In a robot's wrist this short shaft links a mitre gear to a spur gear. Sizes run along it from the point where the mitre pair's axes cross. The mitre gear, bored 15 mm for a 5 mm key, lies between 20.7 and 36 mm. Two ball bearings, 17 mm in bore and 7 mm wide, start at 42 and 85 mm in a housing that holds their outer rings. The 16 mm wide spur gear, with the same bore and key, starts at 98 mm. Rings ground to length at assembly fill the gaps between gears and bearings, to set the mesh. The shaft may begin no nearer than 10 mm and must end before 119 mm. It carries 24 Nm at peak and turns at 2,700 rpm in grease. Each robot has two, so 800 a year.

The bearings and gears go on from both ends, so the shaft is thickest in the middle: 17 mm from 36 to 98 mm, and 15 mm beyond. Turned from bright bar of 17.46 mm, it loses little metal.

The middle has no shoulders for the bearings. The ground rings locate them, so the mesh can be set without touching the shaft. Its seat is ground to 17.005 mm for a light press.

A 5 mm keyseat, 3 mm deep, lies under each gear. Even a round core of only 12 mm would see 24 Nm / 339 mm³ = 71 MPa at peak, which 42CrMo4 carries with ease.

Circlips hold both gears. Their grooves lie at the outer side of each gear, beyond the keys, so no torque passes through the notches. The shaft runs from 18 to 117 mm, inside the room given.

CAD program (build123d, mm):

```python
"""Cross shaft."""

from collections import namedtuple
from math import hypot, radians, tan
from build123d import *

X = Vector(1, 0, 0)
Z = Vector(0, 0, 1)
Round = namedtuple("Round", "start outside inside grooves edge cones", defaults=((), (), 0.5, ()))
Keyway = namedtuple("Keyway", "width height length depth")  # DIN 6885; depth in the shaft
SEAL_SLOPE = tan(radians(20))  # DIN 3760 and ISO 3601: of the cone over which a lip or an O-ring is pushed
KEYS = {5: Keyway(5, 5, 14, 3), 6: Keyway(6, 6, 14, 3.5), 8: Keyway(8, 7, 32, 4), 10: Keyway(10, 8, 50, 5)}
MITRE_GROOVE = (14.3, 19.6, 1.1)
SPUR_NEAR = 98
SPUR_FAR = 114
CROSS_SHAFT = Round(18, [(14.99, 36), (17.005, SPUR_NEAR), (14.99, SPUR_FAR + 3)], (), [MITRE_GROOVE, (14.3, SPUR_FAR, 1.1)], 0.3)
MITRE_KEY_AT = 28.5
SPUR_KEY_AT = (SPUR_NEAR + SPUR_FAR) / 2


def outline(plane, points, radius=0):
    with BuildSketch(plane) as sketch:
        area = sum(a[0] * b[1] - a[1] * b[0] for a, b in zip(points, [*points[1:], points[0]]))
        Polygon(*(points if area > 0 else points[::-1]), align=None)
        if radius:
            fillet(sketch.vertices(), radius)
    return sketch.sketch


def contour(start, steps, edge, inside=False, cones=()):
    """(radius, z) along one side of a turned piece, with a chamfer or a cone on every outer corner."""
    out, way, z0, least = [], -1 if inside else 1, start, {z: d / 2 for d, z in cones}
    for k, (d, z1) in enumerate(steps):
        r = d / 2
        near = [way * (r - steps[j][0] / 2) if 0 <= j < len(steps) else 2 * edge for j in (k - 1, k + 1)]
        for z, drop, ahead in zip((z0, z1), near, (1, -1)):
            deep = long = min(edge, drop) if drop > 0 and d else 0
            if deep and z in least:
                deep, long = r - least[z], (r - least[z]) / SEAL_SLOPE
            out += [(r - way * deep, z), (r, z + ahead * long)][::ahead]
        z0 = z1
    return [p for p, q in zip(out, [None, *out]) if q is None or hypot(p[0] - q[0], p[1] - q[1]) > 1e-6]


def is_inner(shape, groove):
    """Whether a groove lies in the bore."""
    outer, bore = (next((d for d, z in steps if z > groove[1]), 0) for steps in (shape.outside, shape.inside))
    return groove[0] - bore < outer - groove[0]


def half_section(shape):
    """The sketch that a turned piece is revolved from."""
    end = shape.outside[-1][1]
    bore = contour(shape.start, shape.inside or [(0, end)], shape.edge, inside=True)
    body = outline(Plane.XY, contour(shape.start, shape.outside, shape.edge, cones=shape.cones) + bore[::-1])
    with BuildSketch(Plane.XZ) as sketch:
        add(body)
        for groove in shape.grooves:
            with Locations((groove[0] / 2, groove[1])):
                Rectangle(5, groove[2], align=(Align.MAX if is_inner(shape, groove) else Align.MIN, Align.MIN), mode=Mode.SUBTRACT)
    return sketch.sketch


def key_plane(shaft, width, z):
    """The floor of a shaft's keyseat, on +x."""
    return Plane((shaft / 2 - KEYS[width].depth, 0, z), Z, X)


def key_shape(plane, width):
    with BuildSketch(plane) as sketch:
        SlotOverall(KEYS[width].length, width)
    return sketch.sketch


def keyseated(shaft, width, z):
    extrude(key_shape(key_plane(shaft, width, z), width), KEYS[width].height, dir=X, mode=Mode.SUBTRACT)


with BuildPart() as shaft:
    revolve(half_section(CROSS_SHAFT))
    for z in (MITRE_KEY_AT, SPUR_KEY_AT):
        keyseated(15, 5, z)

result = shaft.part
```
